Hoses on a cutting gantry hang from a track that is held by two posts. Each post is an upright steel tube, 50 mm square with 5 mm walls, and a level arm of the same tube crosses its top. The arm starts 55 mm behind the post's axis and carries the track 265 mm in front of it. What is wanted is the piece that joins the open end of the post to the underside of the arm. Someone pulling on a hose can load the arm with 300 N at the track. The joint is permanent, stands in dusty indoor air, and is needed 200 times a year.

The pull gives 300 x 0.265 = 80 N m at the top of the post. Tube on tube could be welded there over only 50 mm along the arm. A plate between them, 90 mm square, gives two seams 90 mm long. With 3 mm throats the stress in them falls from 80,000 / 2,500 = 32 MPa to 80,000 / 8,100 = 10 MPa.

It also leaves a ledge of 20 mm all round the post, where a fillet weld can be laid with the torch at a good angle, and it closes the tube's mouth against dust.

The arm's side walls stand right above the post's, so the load passes straight through, and 6 mm of S235 is enough. The plate is laser cut with 5 mm corners and no holes, then welded and painted with the post.

CAD program (CadQuery, mm):

```python
"""Post flange."""

import cadquery as cq

post_flange, post_flange_t = 90, 6

result = (
    cq.Workplane("XY")
    .rect(post_flange, post_flange)
    .extrude(post_flange_t)
    .edges("|Z")
    .fillet(5)
)
```
